- Pivot for the two blades of a hand cable cutter, which slide on each other like scissors.
- Measured from the seat under its head, it passes through the moving blade (6.8 mm thick), then the fixed blade (6.5 mm). Both bores are 7.5 mm.
- The play between the blade faces must stay between 0.02 and 0.10 mm, and must not depend on how hard the fitter tightens.
- About 8 kN acts across the joint, where the blades meet.
- The moving blade swings freely by hand and turns a few degrees per stroke under load.
- The seat on the moving blade is about 12 mm across. Behind the fixed blade there is room for 12 mm of length.
- The user must be able to take it out to sharpen the blades.
- Rain and grit; oiled weekly. 20,000 a year.

Play that doesn't depend on tightening calls for a shoulder. It is 13.35 mm long against 13.30 mm of blades, so an M6 lock nut and washer pull up on the shoulder and leave 0.05 mm. It also keeps the thread out of the bores.

The shoulder is ground to 7.45 mm. Taking half the distance between the blades' middles as the lever, 8,000 N × 3.3 mm over a section modulus of 40.6 mm³ gives 650 MPa. That needs class 10.9, so I use 23MnB4, cold-headed, thread-rolled and hardened before grinding.

The head is 10 mm across and 3.3 mm high, with a slot 1.6 mm wide and 1.6 mm deep for a plain screwdriver. The whole screw is 24 mm long under the head, which lets the thread stand about 2 mm out of the nut.

CAD program (CadQuery, mm):

```python
"""Blade screw."""

import cadquery as cq

FIXED_T = 6.5
RIM_T = 6.8
RUN = 0.05
BLADE_BORE = 7.5
SCREW_HEAD, SCREW_SLOT, THREAD_D, BLADE_SCREW_L = (10, 3.3), (1.6, 1.6), 6, 24
SHANK_L = RIM_T + RUN + FIXED_T  # the nut is tightened on the screw's shoulder, whose length sets the play between the blades

d, h = SCREW_HEAD
r, t = (BLADE_BORE - RUN) / 2, THREAD_D / 2

screw = (
    cq.Workplane("XZ")
    .moveTo(0, -h)
    .lineTo(d / 2 - 1, -h)
    .tangentArcPoint((d / 2, 1 - h), relative=False)
    .lineTo(d / 2, 0)
    .lineTo(r, 0)
    .lineTo(r, SHANK_L)
    .lineTo(t, SHANK_L)
    .lineTo(t, BLADE_SCREW_L - 0.6)
    .lineTo(t - 0.6, BLADE_SCREW_L)
    .lineTo(0, BLADE_SCREW_L)
    .close()
    .revolve(360, (0, 0, 0), (0, 1, 0))
)

slot = cq.Workplane("XY", origin=(0, 0, -h)).box(d + 2, SCREW_SLOT[0], 2 * SCREW_SLOT[1])

result = screw.cut(slot)
```
